A lead screw moves all twelve pistons of a pipette's pump through one travelling nut. Positions are from the screw's axis, heights from the nut's lower face.

- Screw: 3 x 0.5 mm thread, load up to 22 N.
- Guides: two fixed 2 mm pins at ±10.3 mm on the long centre line stop it turning.
- Pistons: heads 2.1 mm across and 0.6 mm high, in rows at ±6.5 mm, six to a row at ±1.9, ±5.7 and ±9.5 mm. They need 0.2 mm of sideways freedom and at most 0.03 mm lengthwise.
- A plate 0.91 mm thick closes the lower face, with 1.9 mm screw holes at ±3.9 mm on the short centre line.
- Above: the motor coupling, at 17.35 mm in the zero position. The working stroke is 11.05 mm upward.
- Zero sensor: on a board 15.5 mm from the axis. It needs an edge at height 35 mm, 4 mm off the centre line, past a motor plate reaching 11.2 mm.
- Room: 27 x 18 mm.
- 121 °C steam; 2,000 a year.

PEEK withstands the steam and is a good nut material against a steel screw, so thread, piston seats and sensor flag can be one moulding. The thread is cut afterwards.

The plate is 26 x 17.4 x 4 mm. Round the screw a boss raises it to 5.5 mm, which gives eleven turns of thread and a flank pressure of about 0.9 MPa (22 N / 25 mm²). At the top of the stroke the boss is still 0.8 mm from the coupling, which then serves as the hard stop.

Twelve pockets in the lower face are 2.5 mm wide, so each piston can find its own centre. They are 0.63 mm deep, which leaves the heads the permitted 0.03 mm.

The guide pins run in 2.15 mm holes. Two 1.45 mm pilot holes take 1.7 mm screws that hold the closing plate.

The flag is a post beside the motor plate, starting 11.4 mm from the axis and ending at 35 mm. It tapers by 0.5° a side so that it leaves the mould.

CAD program (OpenSCAD, mm):

```openscad
// Backplate.

$fn = 96;

FINE_DRAFT = 0.6;
CHANNELS = 12;
BLOCK_R = 4;
PISTON_HEAD = [2.1, 0.6];
BORES = [for (k = [0 : CHANNELS - 1]) [(k % 6 - 2.5) * 3.8, k < 6 ? 6.5 : -6.5]];
GUIDE_N = 10.3;
GUIDE_D = 2;
SCREW_D = 3;
PISTON_FLOAT = 0.4;
HEAD_PLAY = 0.03;
BACKPLATE = [26, 17.4, 4];
NUT_H = 5.5;
PLATE_SCREW_Z = 3.9;
FLAG_Z = 4;
FLAG_H = 35;
eps = 0.01;

guides = [for (side = [-1, 1]) [side * GUIDE_N, 0]];
plate_screws = [for (side = [-1, 1]) [0, side * PLATE_SCREW_Z]];

// A rectangular bar that narrows on the way up by the draft.
module bar(x0, x1, y0, y1, z0, z1, draft = 0) {
    size = [x1 - x0, y1 - y0];
    inset = (z1 - z0) * tan(draft);
    translate([(x0 + x1) / 2, (y0 + y1) / 2, z0])
        linear_extrude(height = z1 - z0,
                       scale = [1 - 2 * inset / size[0], 1 - 2 * inset / size[1]])
            square(size, center = true);
}

// A round of diameter d at z0 that runs to z1, and narrows on the way by the draft.
module peg(d, z0, z1, draft = 0) {
    translate([0, 0, z0])
        cylinder(h = z1 - z0, d1 = d, d2 = d - 2 * (z1 - z0) * tan(draft));
}

// A plate with corners of radius r at every height; its sides lean in by the draft.
module plate(size, r, draft = 0) {
    module outline(inset)
        offset(r = r)
            offset(delta = -r - inset)
                square([size[0], size[1]], center = true);

    hull() {
        linear_extrude(height = eps)
            outline(0);
        translate([0, 0, size[2] - eps])
            linear_extrude(height = eps)
                outline(size[2] * tan(draft));
    }
}

module holes(places, d, depth) {
    for (p = places)
        translate(p)
            peg(d, -eps, depth);
}

difference() {
    union() {
        plate(BACKPLATE, BLOCK_R - 1, FINE_DRAFT);
        peg(5.6, 0, NUT_H, FINE_DRAFT);
        // flag for the zero sensor
        bar(BACKPLATE[0] / 2 - 1.6, BACKPLATE[0] / 2 - 0.1,
            FLAG_Z - 2, FLAG_Z + 2, 1, FLAG_H, 0.5);
    }
    holes(BORES, PISTON_HEAD[0] + PISTON_FLOAT, PISTON_HEAD[1] + HEAD_PLAY);
    holes(plate_screws, 1.45, NUT_H + eps);
    holes(guides, GUIDE_D + 0.15, NUT_H + eps);
    holes([[0, 0]], SCREW_D, NUT_H + eps);
}
```
